This half of a toenail nipper carries the left jaw and the right handle. With the origin at the pivot and Y toward the tip, it turns 14° on a 3.45 mm pin about the other half's tongue, which is 3.28 mm thick and 13 mm wide, with ends sloping 14° from corners at (-6.5, 8.3) and (6.5, -8.3). The other half's shoulders stand 11.7 mm from the pivot on lines falling 27° toward +X, and its jaw meets this one on X = 0 from Y = 14.5 to 35. The handle also takes an M2 screw at (18.8, -67.6), a 1.5 mm latch bar swinging 60° to its open rest and 62° to its stop on a 1.7 mm pin at (12.1, -98.8), and that bar's 1.4 mm wire spring, anchored at (17.8, -85). The hand squeezes with up to 300 N, 73.5 mm below the pivot. The tool is steam sterilised; 20,000 are needed a year.

The edge must stay sharp and the handle must not bend, so the half is forged from 420 stainless, milled, and hardened after the joint is closed.

A 3.3 mm slot takes the tongue and leaves two cheeks of 2.35 mm. They are thin enough to spread hot for assembly. At the pivot they carry 300 x 73.5 = 22,000 N mm at about 170 MPa. The slot ends in flats 9.63 mm from the pivot, which the tongue's sloping ends meet at 14°.

The cheeks' free ends stop 1 mm short of the shoulders. Grooves on the other two sides complete a hexagon. They cross the loaded roots of jaw and handle, so they are only 0.2 mm deep, with a 0.75 mm radius.

The bevel behind the edge runs out in a 2 mm round at the heel, where the jaw is loaded most. At the handle's end, a 1.6 mm sawn slot takes both the latch and its wire.

The model, in CadQuery:

```python
"""Outer half. Left jaw, box and right handle."""

from math import cos, degrees, radians, sin, tan

import cadquery as cq

TIP = 35
SIDE, THICK = 6.5, 8
CHEEK_CORNER = 8.7
VEE = 27
GAP = 1
GROOVE_R, GROOVE_DEPTH = 0.75, 0.2  # round and shallow, as the grooves cross the loaded roots of jaw and handle
COLLAR, COLLAR_SLOPE = 18, 1
RELIEF, RELIEF_R, CHEEK_ROOT_R = 0.5, 1.5, 2.5
SLOT = 3.3
TONGUE_CORNER = 8.3
OPENING, STOP_FLAT, SLANT = 14, 2.8, 45  # each end of the slot has a flat that stops the tongue and a slant that clears its root
PIVOT_D = 3.5
PIVOT_HEAD = 4.5
JAW_ROOT, JAW_KNEE, JAW_KNEE_R, HEEL = 13, (5.7, 26), 18, 14.5
EDGE_R, EDGE_MIDDLE, EDGE_Z, CROWN = 35, 25.5, 2.3, 12
WEDGE, LAND, BEVEL_ARC = 35, 0.04, 25  # the bevel behind the edge
RUN_OUT, RUN_OUT_R = 13.9, 2  # where the bevel ends at the heel, on a slant of UNDERCUT degrees
NECK, NECK_R, SPLAY, STRAIGHT, BOW_R, BACK = 18, 14, 22, 40.5, 48, 5.7
HANDLE = [  # distance from the neck, depth, thickness, flat of the front, fullness of the back
    (-1, 6.7, 7.9, 4.5, 1), (0.5, 6, 7.4, 3.5, 0.85), (2.5, 5.5, 7, 2.5, 0.7), (5.5, 5.4, 6.8, 2.5, 0.65),
    (11, 5.5, 7, 2, 0.65), (19, 5.6, 8, 1.5, 0.65), (29, BACK, 9, 1, 0.65), (40, BACK, 10, 1, 0.65),
    (50, BACK, 10.8, 1, 0.65), (59, BACK, 11, 1, 0.65), (68, BACK, 10.4, 1, 0.65), (75, BACK, 9, 1.5, 0.65),
    (80, BACK, 7.5, 2, 0.65), (84, BACK, 7, 2.5, 0.65), (88, BACK, 7, 2.5, 0.65), (93, BACK, 7, 2.5, 0.65)]
SCALLOPS, SCALLOP_FIRST, SCALLOP_PITCH = 12, 25, 4.4
SCALLOP_R, SCALLOP_DEPTH, SCALLOP_WRAP = 3, 0.7, 25
LUG_ROOT, LUG_ROOT_R, LUG_X, LUG_TOP, LUG_R, LUG_THICK, END = (15, -93.6), 3.5, 9.5, -95.4, 4.5, 7, -103.7
SCREW_AT = 53
THREAD = 2
PITCH = 0.4
TAP_DEPTH = 2.9
DRILL_DEPTH = 3.6
LATCH_SLOT = 1.6
HINGE = (12.1, -98.8)
HINGE_D = 1.8
HINGE_HEAD = 2.6
HEEL_FLAT = 2.5
DETENT = 60
SWING = 62
SAW_R, SAW_CENTRE = 12.5, (5.7, -94.3)  # the sawn floor of the right lug's slot
UNDERCUT = 15
LOOP_AT = 70.5
TANG = 3.7
TANG_HOLE = 1.45


def polar(length, angle):
    return cq.Vector(length * cos(radians(angle)), length * sin(radians(angle)))


BOW_CENTRE = cq.Vector(RELIEF, -NECK) + polar(STRAIGHT, SPLAY - 90) - polar(BOW_R, SPLAY)
EDGE_AXIS = (0, EDGE_R), (1, EDGE_R)  # in any plane across the edge
ACROSS_GROOVES = cq.Plane(origin=(0, 0, 0), xDir=polar(1, VEE + 90), normal=polar(1, VEE))
CHEEK_REACH = SIDE * sin(radians(VEE)) + CHEEK_CORNER * cos(radians(VEE))
GROOVE_AT = CHEEK_REACH + GAP / 2
SLOT_END = SIDE * sin(radians(OPENING)) + TONGUE_CORNER * cos(radians(OPENING))
SLANT_END = (SIDE - STOP_FLAT) * sin(radians(SLANT)) + SLOT_END * cos(radians(SLANT))
LATCH_STOP = HINGE[0] + HEEL_FLAT / cos(radians(SWING - DETENT)) + (HINGE[1] - END) * tan(radians(SWING - DETENT))


def station(distance, out=0):
    """The plane across the right handle, so far from the neck on a line that runs `out` behind its inner face. X points outward."""
    angle = SPLAY - degrees(max(distance - STRAIGHT, 0) / (BOW_R + out))
    origin = BOW_CENTRE + polar(BOW_R + out, angle) + polar(min(distance - STRAIGHT, 0), angle - 90)
    return cq.Plane(origin=origin, xDir=polar(1, angle), normal=polar(1, angle - 90))


def across_edge(angle):
    """The plane across the cutting edge, so far round its arc from the middle toward the tip."""
    s, c = sin(radians(angle)), cos(radians(angle))
    origin = (0, EDGE_MIDDLE + EDGE_R * s, EDGE_Z + EDGE_R - EDGE_R * c)
    return cq.Plane(origin=origin, xDir=(1, 0, 0), normal=(0, -c, -s))


def rounded(corners):
    """A sketch through corners (x, y), or (x, y, radius) where they are round."""
    sketch = cq.Sketch().polygon([corner[:2] for corner in corners + corners[:1]])
    for x, y, radius in (corner for corner in corners if len(corner) == 3):
        sketch = sketch.reset().vertices(cq.selectors.NearestToPointSelector((x, y, 0))).fillet(radius)
    return sketch.reset()


def outline(corner, slope, jaw_r, neck_r):
    """A half with its jaw on the left. The free ends of its joint start at `corner` and rise at `slope`. It passes clear of the handle's back."""
    root, clear = corner + (SIDE + RELIEF) * tan(radians(slope)), 30
    bow = BOW_CENTRE.x + BOW_R / cos(radians(SPLAY)), BOW_CENTRE.y, BOW_R
    return [(clear, -NECK), (SIDE, 1.5 - COLLAR), (SIDE, corner), (-RELIEF, root, jaw_r), (-RELIEF, HEEL - 0.7, RELIEF_R), (0, HEEL),
            (0, TIP), (-JAW_KNEE[0], JAW_KNEE[1], JAW_KNEE_R), (-SIDE, JAW_ROOT), (-SIDE, -corner), (RELIEF, -root, neck_r),
            (RELIEF, -NECK, NECK_R), bow, (*LUG_ROOT, LUG_ROOT_R), (LUG_X, LUG_TOP, LUG_R), (LUG_X, END, LUG_R), (clear, END)]


OUTER_OUTLINE = outline(CHEEK_CORNER, VEE, RELIEF_R, CHEEK_ROOT_R)


def rough_half():
    """The round-backed handle with its scallops, and the slab of the head, before they are cut to their outline."""
    sections = []
    for distance, depth, thickness, flat, full in HANDLE:
        top = thickness / 2
        shoulder = flat + full * (depth - flat)
        sections.append(
            cq.Workplane(station(distance))
            .moveTo(-BACK, 0)
            .lineTo(-BACK, top)
            .lineTo(flat, top)
            .bezier([(shoulder, top), (depth, full * top), (depth, 0)], includeCurrent=True)
            .bezier([(depth, -full * top), (shoulder, -top), (flat, -top)], includeCurrent=True)
            .lineTo(-BACK, -top)
            .close()
            .val()
        )
    part = cq.Workplane(obj=cq.Solid.makeLoft(sections))

    scallop = (
        cq.Workplane("XZ")
        .moveTo(SCALLOP_R, 0)
        .circle(SCALLOP_R)
        .revolve(40, (-SCALLOP_WRAP, 0), (-SCALLOP_WRAP, 1))
        .rotate((-SCALLOP_WRAP, 0, 0), (-SCALLOP_WRAP, 0, 1), -20)
        .val()
    )
    for k in range(SCALLOPS):
        seat = station(SCALLOP_FIRST + k * SCALLOP_PITCH, BACK - SCALLOP_DEPTH)
        part = part.cut(cq.Workplane(obj=scallop.moved(cq.Location(seat))))

    collar = -COLLAR * cos(radians(VEE))
    slab = (
        cq.Workplane(ACROSS_GROOVES)
        .polyline([(collar - COLLAR_SLOPE, 0), (collar, -THICK / 2), (TIP, -THICK / 2), (TIP, THICK / 2), (collar, THICK / 2)])
        .close()
        .extrude(TIP, both=True)
    )
    return part.union(slab)


def blind_hole(distance, diameter, depth, point=0.3):
    """A drilled hole in the inner face of the right handle."""
    return (
        cq.Workplane(station(distance))
        .polyline([(-1, 0), (depth + point * diameter, 0), (depth, diameter / 2), (-1, diameter / 2)])
        .close()
        .revolve(360, (0, 0), (1, 0))
    )


def countersunk(diameter, head, thickness):
    """A hole with a countersink at each end, or the pin that is peened into it."""
    top, neck = thickness / 2, (thickness - head + diameter) / 2
    return (
        cq.Workplane("XZ")
        .polyline([(0, -top), (head / 2, -top), (diameter / 2, -neck), (diameter / 2, neck), (head / 2, top), (0, top)])
        .close()
        .revolve(360, (0, 0), (0, 1))
    )


def hollow():
    """The room behind the edge. Its bevel runs from past the tip to a round at the heel, where the jaw is loaded most."""
    bevel = [(x, x * tan(radians(CROWN + WEDGE)) - LAND) for x in (SIDE, -2 * SIDE)]
    run_out = cq.Plane(origin=polar(RUN_OUT, 90 + UNDERCUT), xDir=(0, 0, 1), normal=polar(1, 90 + UNDERCUT))
    return (
        cq.Workplane(across_edge(-BEVEL_ARC))
        .polyline([*bevel, (SIDE, bevel[1][1])])
        .close()
        .revolve(2 * BEVEL_ARC, *EDGE_AXIS)
        .cut(cq.Workplane(run_out).rect(4 * EDGE_R, 4 * EDGE_R).extrude(-EDGE_R))
        .edges(cq.selectors.NearestToPointSelector((0, HEEL, EDGE_Z)))
        .fillet(RUN_OUT_R)
    )


def half(corners):
    """What both halves share: the outline, the sharpened jaw, and the holes for the pivot and the leaf screw."""
    span = 1, -SIDE - 1
    # The hollow-ground front falls away from the edge toward the side
    front = (
        cq.Workplane(across_edge(0))
        .polyline([*[(x, x * tan(radians(CROWN))) for x in span], (span[1], THICK), (span[0], THICK)])
        .close()
        .revolve(360, *EDGE_AXIS)
    )
    return (
        rough_half()
        .intersect(cq.Workplane().placeSketch(rounded(corners)).extrude(THICK, both=True))
        .cut(front)
        .cut(hollow())
        .cut(cq.Workplane().circle(PIVOT_D / 2).extrude(THICK, both=True))
        .cut(blind_hole(SCREW_AT, THREAD, TAP_DEPTH, point=0))
        .cut(blind_hole(SCREW_AT, THREAD - PITCH, DRILL_DEPTH))
    )


part = half(OUTER_OUTLINE)

# The slot of the box, and the countersinks of the pivot
slot = cq.Workplane().box(4 * SIDE, 2 * SLOT_END, SLOT).union(
    cq.Workplane().box(4 * SIDE, 2 * SLANT_END, SLOT).rotate((0, 0, 0), (0, 0, 1), SLANT)
)
part = part.cut(slot).cut(countersunk(PIVOT_D, PIVOT_HEAD, THICK))

# Grooves that complete the hexagon of each cheek
grooves = (
    cq.Workplane(ACROSS_GROOVES)
    .rarray(2 * GROOVE_AT, THICK + 2 * (GROOVE_R - GROOVE_DEPTH), 2, 2)
    .circle(GROOVE_R)
    .extrude(2 * SIDE, both=True)
)
part = part.cut(grooves)

# Fork, pin hole and spring seat of the latch. The fork's floor follows the back, and ends in a flat that stops the open latch
fork = (
    cq.Workplane()
    .moveTo(*SAW_CENTRE)
    .circle(SAW_R)
    .extrude(LATCH_SLOT / 2, both=True)
    .union(
        cq.Workplane()
        .moveTo(LATCH_STOP - SAW_R / 2, SAW_CENTRE[1] - SAW_R / 2)
        .rect(SAW_R, SAW_R)
        .extrude(LATCH_SLOT / 2, both=True)
    )
)
part = (
    part.cut(fork)
    .cut(countersunk(HINGE_D, HINGE_HEAD + 1, LUG_THICK + 1).translate((*HINGE, 0)))
    .cut(blind_hole(LOOP_AT, TANG_HOLE, TANG))
)

result = part
```
